On a robot's steered wheel this part holds the kingpin's upper bearing and the ends of two steering-cable housings; 100 are needed a year, for outdoor use. From the kingpin's axis and the top of a 20 mm wide cross bar, it takes a 42 x 12 mm bearing with 2 kN on it, M8 screws from below at 76 and 124 mm along the bar, and 6 mm dowels at 88 and 112 that stand up 10 mm; an 84 mm pulley turns 16 mm above the bar, under a cover held by M4 screws at 52 and 64, and needs a fixed 8 mm stop pin at 29. Two wires cross 93 mm out, at heights of 21.5 and 33.5 mm and 24° either side of the bar's line, each pulling up to 1,580 N through a 10 mm ferrule and fitted with its 8 mm ball already on, while a cable bracket needs two M4 threads, 10 apart, 53 mm up on the far side.

Bearing seat and dowel holes decide how true the kingpin stands, so they are milled in one set-up, from a 6061-T6 block. A post for the housings belongs to the same piece; a bolted one would put the cable pull on another joint.

The plate is 15 mm thick, 1 mm under the pulley. It is round about the bearing and narrows to the bar's 20 mm. The seat is 12 mm deep, with a 36 mm opening above that leaves a shoulder for the bearing's outer ring. The M8 holes are threaded, so the screws from below need no nuts.

The post is 20 x 16 mm and reaches 59 mm above the bar. Each ferrule sits in a 10 mm hole along its wire, with an 8.2 mm hole beyond that lets the ball pass. The ring between them bears 1,580 / 26 = 61 MPa. Bending at the lower hole, with the upper wire at its peak, is about 50 MPa. The slanting holes are drilled in a jig.

The model, in build123d:

```python
"""Upper lug."""

import math
from build123d import *

X, Y, Z = Vector(1, 0, 0), Vector(0, 1, 0), Vector(0, 0, 1)
CUT = Mode.SUBTRACT
BOTH = (1, -1)
N7 = 0.005
LEAD_IN = 0.5  # chamfer at a milled seat
TRAIL = 40
BAR_SEAT = 207
BAR_T = 20
BAR_H = 50
BAR_Y = (66, BAR_SEAT + TRAIL)
LUG_R, LUG_T, LUG_W, LUG_L, LUG_BOLT_Y, LUG_DOWEL_Y = 26, 15, BAR_T, 133, (76, 124), (88, 112)
LUG_SEAT = (42 - 2 * N7, 12)  # 6004 bearing
ANCHOR_Y = (84, 100)
ANCHOR_TOP = 84
WIRE_Z = {1: 46.5, -1: 58.5}
WIRE_CROSS_Y = 93
LOOP_T = 3
LOOP_BOLT = (5, 78)
FERRULE_D = 10
NIPPLE_HOLE = 8.2
WIRE_R = 38
WIRE_LEAD = math.degrees(math.acos(WIRE_R / WIRE_CROSS_Y))  # from the post to where a wire meets the pulley
LOCK_PIN = (8, 20)
LOCK_PIN_R = 29
SHROUD_BOLT_Y = (52, 64)


def at(point, way=Z):
    """A place whose z points along way: out of the work, for a hole or a screw."""
    return Plane(origin=point, z_dir=way).location


def upright(point, way):
    """A place whose z points along way and whose y points upward."""
    return Plane(origin=point, x_dir=Z.cross(way), z_dir=way).location


def level(points, z, way=Z):
    return [at((x, y, z), way) for x, y in points]


def each(frames, places):
    return [frame * place for frame in frames for place in places]


def polar(radius, angle):
    return radius * math.cos(math.radians(angle)), radius * math.sin(math.radians(angle))


LOOP_BOLTS = [at((s * LOOP_BOLT[0], ANCHOR_Y[1] + LOOP_T, LOOP_BOLT[1]), Y) for s in BOTH]
SHROUD_BOLTS = [(0, y) for y in SHROUD_BOLT_Y]
FERRULES = {s: upright((0, WIRE_CROSS_Y, z), Vector(*polar(1, 90 + s * (90 - WIRE_LEAD)))) for s, z in WIRE_Z.items()}


def chamfered(points):
    """The corners of a closed outline, each chamfer as its two ends."""
    out = []
    for k, p in enumerate(points):
        if len(p) == 2:
            out.append(p)
            continue
        for q in (points[k - 1], points[(k + 1) % len(points)]):
            share = p[2] / math.dist(p[:2], q[:2])
            out.append((p[0] + (q[0] - p[0]) * share, p[1] + (q[1] - p[1]) * share))
    return out


def outline(points):
    """A face through (x, y) or (x, y, corner radius)."""
    clockwise = sum(a[0] * b[1] - b[0] * a[1] for a, b in zip(points, points[1:] + points[:1])) < 0
    with BuildSketch() as sketch:
        Polygon(*[p[:2] for p in points[::-1 if clockwise else 1]], align=None)
        for x, y, radius in (p for p in points if len(p) == 3):
            fillet(sketch.vertices().sort_by_distance((x, y, 0))[0], radius)
    return sketch.sketch


def oblong(length, width, radius=0):
    with BuildSketch() as sketch:
        if radius == width / 2:
            SlotOverall(length, width)
        elif radius:
            RectangleRounded(length, width, radius)
        else:
            Rectangle(length, width)
    return sketch.sketch


def prism(sketch, span, axis="z", mode=Mode.ADD):
    """Extrudes a sketch over a span of that axis; along x it is drawn in (y, z), along y in (x, z)."""
    plane, way = {"x": (Plane.YZ, X), "y": (Plane.XZ, Y), "z": (Plane.XY, Z)}[axis]
    extrude(Pos(way * min(span)) * (plane * sketch), amount=abs(span[1] - span[0]), dir=way, mode=mode)


def block(xs, ys, zs, mode=Mode.ADD, radius=0):
    prism(Pos(sum(xs) / 2, sum(ys) / 2) * oblong(abs(xs[1] - xs[0]), abs(ys[1] - ys[0]), radius), zs, mode=mode)


def span(width, middle=0):
    return middle - width / 2, middle + width / 2


def turned(outside, inside=None, places=(Location(),), mode=Mode.ADD):
    inside = inside or [(0, outside[0][1]), (0, outside[-1][1])]
    solid = revolve(Plane.XZ * outline(chamfered(outside + inside[::-1])), Axis.Z, mode=Mode.PRIVATE)
    add([place * solid for place in places], mode=mode)


def tube(radii, zs, places=(Location(),), mode=Mode.ADD):
    turned([(radii[1], z) for z in zs], [(radii[0], z) for z in zs], places, mode)


def drill(d, places, depth, above=0):
    tube((0, d / 2), (-depth, above), places, CUT)


def blind(d, places, depth):
    """A blind hole, with the drill's point under it."""
    turned([(0.1, -depth - 0.3 * (d - 0.2)), (d / 2 - 0.1, -depth), (d / 2, -depth), (d / 2, 0)], places=places, mode=CUT)


def lug():
    side = [(LUG_R, -LUG_R, LUG_R - 0.5), (LUG_R, 7, LUG_R), (LUG_W / 2, BAR_Y[0], 30), (LUG_W / 2, LUG_L, 5)]
    seat, depth = LUG_SEAT
    prism(outline(side + [(-x, y, r) for x, y, r in side[::-1]]), (0, LUG_T))
    turned([(seat / 2 + LEAD_IN, 0), (seat / 2, LEAD_IN), (seat / 2, depth), (18, depth), (18, LUG_T)], mode=CUT)
    drill(6, [at((0, y, 0), -Z) for y in LUG_DOWEL_Y], 10.5)


seats = each([Pos(0, 0, -BAR_H / 2)], FERRULES.values())
with BuildPart() as part:
    lug()
    drill(8, [Pos(0, y, LUG_T) for y in LUG_BOLT_Y], LUG_T)
    drill(4, level(SHROUD_BOLTS, LUG_T), LUG_T)
    block(span(LUG_W), ANCHOR_Y, (LUG_T, ANCHOR_TOP - BAR_H / 2))  # the Bowden housings bear on this post
    blind(FERRULE_D, each(seats, [Pos(0, 0, LUG_W)]), LUG_W)
    drill(NIPPLE_HOLE, seats, LUG_W)  # passes the wire's ball
    drill(LOCK_PIN[0], [Pos(0, LOCK_PIN_R, LUG_T)], LUG_T)
    drill(4, each([Pos(0, -LOOP_T, -BAR_H / 2)], LOOP_BOLTS), ANCHOR_Y[1] - ANCHOR_Y[0])

result = part.part
```
